This is the middle housing of a servo motor, between a 60 mm square flange and the brake housing. Sizes run from its front face; x, y from the shaft's axis.

- Core: 57 mm diameter, 30 mm bore, from 9.9 to 59.9 mm; windings and wiring from 4.7 to 68.7 mm.
- Four steel sleeves, 5 x 72.5 mm, at (±15.2, ±25.5), clamped with 1 kN each.
- 52 mm spigots, 3 mm long, with O-rings enter both ends. A 2 mm dowel stands 2 mm out beside each at (24.9, 15.6).
- A heat pad needs 0.4 mm behind the front spigot; a floating 35 mm bearing reaches 3.5 mm in.
- M5 heads, 8.5 mm across, at (±24.75, ±24.75) must be reachable from behind.
- A lead exit block, 30 mm above the axis at 66.7 mm, must be held, and sealed inside to 6.2 mm height.
- 70 W, class F, 3.8 N m; 20,000 a year.

The housing must touch the winding everywhere to take its heat, and must insulate it. So it is a thermoset, transfer moulded round the finished core. Low pressure keeps the fine wires in place, and the resin does not soften at winding temperature. Resin also fills the room beside each sleeve at both ends of the core, where a closed gap up to 1.5 mm wide and 5.2 mm long would bar the heat's way to the steel.

The section is a 60 mm square with four recessed corners. Their walls stay 4.5 mm from the M5 axes, which clears the heads. At the recess roots 1.3 mm of resin still covers the core.

Two mandrels form the bore and meet at the core's middle. From 5.4 to 64.4 mm, just past the core and its insulators' inner cheeks, they are a straight 29.95 mm, which leaves the resin in the slot openings level with the teeth. With 0.6 degrees of draft from the middle they would be 30.5 mm across at the core's ends, and could not enter its 30 mm bore. They shut on the sleeves' ends, so the joint faces lie flush with the steel and the resin is spared the clamp force. Both 52 mm recesses are turned afterwards, as O-rings need a true bore. The front one, 3.4 mm deep, leaves the pad its 0.4 mm, and 0.8 mm more in the middle lets the bearing float.

Resin rises 6.2 mm into the lead block and grips its feet.

CAD program (CadQuery, mm):

```python
"""Stator body, with z to the rear from its front face and y up.
Sizes named Z_... are distances behind the flange's mounting face, which lies 7 in front of the body."""

import math
import cadquery as cq

FRAME = 60
HALF = FRAME / 2
FLANGE_T = 7
BODY_L = 72.5
Z_BODY = FLANGE_T
SHELF_EDGE, RECESS_ROOT, FLAT_EDGE = (29.6, 15.6), (20.8, 20.8), (19.3, HALF)  # one recessed corner
ROOT_R, EDGE_R = 4, 1.2
TIE_X, TIE_Y = 15.2, 25.5
TIE_SLEEVE_D = 5
DOWEL_AT = (24.9, 15.6)
DOWEL_D = 2
DOWEL_OUT = 2
DOWEL_PLAY = 0.1
LEAD_IN = 0.5
SPIGOT_D = 52
SPIGOT_L = 3
FRONT_BEARING = (17, 35, 10, 22.8)
TEETH, SHEET_T, SHEETS = 12, 0.5, 100
CORE_D, BORE_D, Z_CORE = 57, 30, 16.9
CORE_L = SHEETS * SHEET_T
MANDREL_PLAY = 0.05  # the mould's mandrels are so much smaller than the core's bore, which they enter
TOOTH_W = 4.2
SHOE_Y = 16
YOKE_Y = 25
SLOT_OPENING = 1.5
PEG_Y = 26
PEG_D = 1.2
SEAM_D, SEAM_DEPTH = 3, 0.6  # four grooves for the stack's weld seams
LINER_T, LINER_OUT = 0.25, 2  # the liner stands out of the core at each end and laps the insulators, for creepage
COIL_OUT = YOKE_Y - LINER_T
COIL_BORE_W = TOOTH_W + 2 * LINER_T
SADDLE_T, SADDLE_R, END_TURN_T = 2.4, 0.3, 2.7
INNER_CHEEK, OUTER_CHEEK = (6.2, 4.2), (11.6, 5.2)  # width and height
CHEEK_T = 1.2
WIRE_D = 0.5
TAIL_X = 1.5
TAIL_Y = 18.1
RING_BOARD_D, RING_BOARD_BORE, RING_BOARD_T = 52, 33.4, 0.8
Z_RING_BOARD = Z_CORE + CORE_L + OUTER_CHEEK[1]
PHASE_RINGS = {"W": 20.3, "U": 22.45, "V": 24.6}  # radius of each phase's track
LEAD_HOLE = 1.2
LUG_W, LUG_T, LUG_L, LUG_BARREL = 3, 0.5, 12, (3.2, 4.5)  # the earth lug's tongue, which is welded on the core; its barrel's diameter and length
HEAT_PAD_GAP = 0.4
FRONT_RECESS, REAR_RECESS = SPIGOT_L + HEAT_PAD_GAP, SPIGOT_L + 0.2
FLOAT_ROOM = 0.8  # more depth behind the front bearing, which floats
POWER_BLOCK, Z_POWER = (19, 10, 12), 73.7  # width, length, height
POWER_WALL, POWER_BUSH_H = 1.8, 4
POWER_FOOT, POWER_TOE = (6, 2.3), (1.5, 1)  # a foot at each end is moulded into the stator body: length and depth; its toe's reach and height
LEAD_D = 2.3
LEAD_PITCH = 4
LEAD_X = {name: (k - 1.5) * LEAD_PITCH for k, name in enumerate(("V", "W", "U", "PE"))}  # left to right
Z_LEADS = Z_RING_BOARD + RING_BOARD_T + LEAD_D / 2  # the power leads lie on the connection board, potted in the body's resin


def polar(r, angle):
    return r * math.cos(math.radians(angle)), r * math.sin(math.radians(angle))


def ring_of(r, count, start=0):
    return [polar(r, start + 360 * k / count) for k in range(count)]


def corners(x, y):
    return [(x, y), (-x, y), (-x, -y), (x, -y)]


def lean(depth, angle):
    return depth * math.tan(math.radians(angle))


TIE_AT = corners(TIE_X, TIE_Y)
HALF_SLOT = 180 / TEETH
LEAD_PAD_AT = {name: (-LEAD_X[name], math.sqrt(r ** 2 - LEAD_X[name] ** 2)) for name, r in PHASE_RINGS.items()}


def turned(points, at=(0, 0)):
    """Revolves an (r, z) outline about the line along z through a point."""
    return cq.Workplane("XZ", origin=(*at, 0)).polyline(points).close().revolve(360, (0, 0, 0), (0, 1, 0))


def boss(at, d, root, tip, angle):
    """A drafted boss or core pin along z, d across at its root."""
    return turned([(0, root), (d / 2, root), (d / 2 - lean(abs(tip - root), angle), tip), (0, tip)], at)


def rounded(w, l, radius):
    return cq.Sketch().rect(w, l).vertices().fillet(radius)


def is_root(edge):
    return abs(abs(edge.Center().x) - abs(edge.Center().y)) < 3


def body_prism():
    """The motor's section, a square with four recessed corners, over the body's length."""
    right = [(HALF, 0), SHELF_EDGE, RECESS_ROOT, FLAT_EDGE]
    upper = right + [(-x, y) for x, y in right[:0:-1]]
    prism = cq.Workplane().polyline(upper + [(-x, -y) for x, y in upper]).close().extrude(BODY_L)
    prism = prism.edges("|Z").filter(lambda e: abs(e.Center().y) > 1 and not is_root(e)).fillet(EDGE_R)
    return prism.edges("|Z").filter(is_root).fillet(ROOT_R)


def flank(y):
    """How far from its tooth's middle a coil reaches at the height y."""
    return lean(y, HALF_SLOT) - SLOT_OPENING / 2 / math.cos(math.radians(HALF_SLOT))


LINER_L = CORE_L + 2 * LINER_OUT
FOOT_END = PEG_Y + PEG_D / 2 + 0.4


def coil_hull(inner, outer):
    """The outside of a coil between two heights, from the core's front face: thin at the shoe and thick at the yoke."""
    build = flank(outer) - COIL_BORE_W / 2
    section = rounded(COIL_BORE_W + 2 * build, CORE_L + 2 * (SADDLE_T + build), SADDLE_R + LINER_T + build)
    return (
        cq.Workplane("XZ", origin=(0, outer, CORE_L / 2))
        .placeSketch(section)
        .extrude(outer - inner, taper=HALF_SLOT)
    )


LUG_X = -LEAD_X["PE"]
LUG_Y = math.sqrt((CORE_D / 2) ** 2 - LUG_X ** 2) - LUG_T  # the foot of its barrel


def make_earth_lug():
    """About the motor's axis, with the lead at z = 0: the tongue lies on the core, and the barrel points up."""
    tongue = (
        cq.Workplane(origin=(0, 0, -LUG_L))
        .circle(CORE_D / 2 + LUG_T)
        .circle(CORE_D / 2)
        .extrude(LUG_L)
        .intersect(cq.Workplane(origin=(LUG_X, 0, 0)).box(LUG_W, FRAME, 3 * LUG_L, centered=(True, False, True)))
    )
    barrel = cq.Workplane("ZX", origin=(LUG_X, LUG_Y, 0)).circle(LUG_BARREL[0] / 2).extrude(LUG_BARREL[1])
    return tongue.union(barrel)


def make_tooth_end():
    """The coil's end turns and the insulator at both ends of the upper tooth."""
    # the end turns are pressed flat
    end_turns = coil_hull(SHOE_Y, YOKE_Y).intersect(
        cq.Workplane(origin=(0, 0, CORE_L - 1)).box(FRAME, FRAME, 1 + SADDLE_T + END_TURN_T, centered=(True, True, False))
    )
    # the two cheeks of an insulator, which carry the slot's walls on beyond the core
    inner = (
        cq.Workplane(origin=(0, SHOE_Y - 1.5, CORE_L))
        .rect(INNER_CHEEK[0], 3)
        .extrude(INNER_CHEEK[1])
        .cut(cq.Workplane().circle(BORE_D / 2 - 0.05).extrude(2 * CORE_L))  # into the mandrels too
    )
    outer = cq.Workplane(origin=(0, YOKE_Y + CHEEK_T / 2, CORE_L)).rect(OUTER_CHEEK[0], CHEEK_T).extrude(OUTER_CHEEK[1])
    foot = cq.Workplane(origin=(0, YOKE_Y, CORE_L)).box(TOOTH_W, FOOT_END - YOKE_Y, SADDLE_T, centered=(True, False, False))
    tails = cq.Workplane(origin=(0, TAIL_Y, CORE_L)).box(
        2 * (TAIL_X + WIRE_D), 2 * WIRE_D, OUTER_CHEEK[1], centered=(True, True, False)
    )
    return (
        end_turns.union(inner)
        .union(outer)
        .union(foot)
        .mirror("XY", (0, 0, CORE_L / 2), union=True)
        .union(tails)
    )


def wound_core():
    """The room of core, sleeves, liners, insulators, coils and board in the stator body, from the body's front face."""
    seams = (
        cq.Workplane()
        .pushPoints(ring_of(CORE_D / 2 - SEAM_DEPTH + SEAM_D / 2, 4))
        .circle(SEAM_D / 2)
        .extrude(CORE_L)
    )
    # resin fills each slot between its two coils
    slot_l = YOKE_Y - BORE_D / 2 + 2
    slots = (
        cq.Workplane()
        .polarArray(YOKE_Y - slot_l / 2, HALF_SLOT, 360, TEETH)
        .rect(slot_l, SLOT_OPENING - 0.1)
        .extrude(CORE_L)
    )
    # the liners' ends
    to_corner = 1 / math.cos(math.radians(HALF_SLOT))
    liners = (
        cq.Workplane(origin=(0, 0, -LINER_OUT))
        .polyline(ring_of((YOKE_Y + CHEEK_T / 2) * to_corner, TEETH, HALF_SLOT))
        .close()
        .polyline(ring_of((COIL_OUT - 0.1) * to_corner, TEETH, HALF_SLOT))
        .close()
        .extrude(LINER_L)
    )
    sleeves = (
        cq.Workplane(origin=(0, 0, Z_BODY - Z_CORE))
        .pushPoints(TIE_AT)
        .circle(TIE_SLEEVE_D / 2)
        .extrude(BODY_L)
    )
    board = (
        cq.Workplane(origin=(0, 0, Z_RING_BOARD - Z_CORE))
        .circle(RING_BOARD_D / 2)
        .circle(RING_BOARD_BORE / 2)
        .extrude(RING_BOARD_T)
    )
    core = (
        cq.Workplane()
        .circle(CORE_D / 2)
        .circle(BORE_D / 2 - 0.1)  # reaches into the mandrels, so that no film of resin is drawn on the teeth
        .extrude(CORE_L)
        .cut(seams)
        .cut(slots)
        .union(liners)
        .union(sleeves)
    )
    tooth_end = make_tooth_end()
    for k in range(TEETH):
        core = core.union(tooth_end.rotate((0, 0, 0), (0, 0, 1), k * 360 / TEETH))
    return core.union(board).translate((0, 0, Z_CORE - Z_BODY))


ON_BODY = cq.Plane((0, HALF, Z_POWER - Z_BODY), (-1, 0, 0), (0, 1, 0))  # where the power block stands
POWER_ROOM = (POWER_BLOCK[0] - 2 * POWER_WALL + 0.6, POWER_BLOCK[1] - 2 * POWER_WALL, POWER_BLOCK[2] - POWER_WALL)
POTTED_H = POWER_ROOM[2] - POWER_BUSH_H


def power_block_feet():
    (length, depth), (reach, height) = POWER_FOOT, POWER_TOE
    inner, outer = POWER_ROOM[0] / 2, POWER_BLOCK[0] / 2
    return (
        cq.Workplane(origin=(0, HALF, Z_POWER - Z_BODY))
        .polyline([(inner, 0), (inner, -depth), (outer + reach, -depth), (outer + reach, height - depth), (outer, height - depth), (outer, 0)])
        .close()
        .extrude(length / 2, both=True)
        .mirror("YZ", union=True)
    )


def body_inserts():
    """All that lies in the stator body's mould: the wound core, the earth lug, the four leads, and the power block's feet."""
    inserts = wound_core().union(power_block_feet()).union(make_earth_lug().translate((0, 0, Z_LEADS - Z_BODY)))
    for x, y in [*[(x, y - LEAD_HOLE) for x, y in LEAD_PAD_AT.values()], (LUG_X, LUG_Y + 0.1)]:
        lead = (
            cq.Workplane("ZX", origin=(x, y, Z_LEADS - Z_BODY))
            .circle(LEAD_D / 2 + 0.05)
            .extrude(HALF + POTTED_H + 1 - y)
        )
        inserts = inserts.union(lead)
    return inserts


BODY_PARTING = Z_CORE + CORE_L / 2 - Z_BODY  # where the mould's two mandrels meet


def body_cavity(way):
    """The bore, the finished recess and the dowel's hole from the front (-1) or from the rear (1)."""
    face, depth = (BODY_L, REAR_RECESS) if way > 0 else (0, FRONT_RECESS)
    floor, bore, recess = face - way * depth, (BORE_D - MANDREL_PLAY) / 2, SPIGOT_D / 2
    straight = BODY_PARTING + way * (CORE_L / 2 + INNER_CHEEK[1] + 0.3)  # no draft until past the core and its inner cheeks
    pin, mouth = (DOWEL_D + DOWEL_PLAY) / 2, face - way * 0.3
    cavity = turned([
        (0, BODY_PARTING),
        (bore, BODY_PARTING),
        (bore, straight),
        (bore + lean(abs(floor - straight), 0.6), floor),
        (recess, floor),
        (recess, face - way * LEAD_IN),
        (recess + LEAD_IN, face),
        (0, face),
    ])
    dowel_hole = turned(
        [(0, face), (pin + 0.3, face), (pin, mouth), (pin, mouth - way * DOWEL_OUT), (0, mouth - way * DOWEL_OUT)],
        DOWEL_AT,
    )
    cavity = cavity.union(dowel_hole)
    if way < 0:
        cavity = cavity.union(boss((0, 0), FRONT_BEARING[1] + 2, floor - 0.1, floor + FLOAT_ROOM, 10))
    return cavity


def make_stator_body():
    # the resin fills the power block up to the bush
    potting = (
        cq.Workplane(ON_BODY)
        .placeSketch(rounded(POWER_ROOM[0], POWER_ROOM[1], 1))
        .extrude(POTTED_H, taper=0.6)
    )
    body = body_prism().union(potting)
    for way in (-1, 1):
        body = body.cut(body_cavity(way))
    return body.cut(body_inserts())


result = make_stator_body()
```
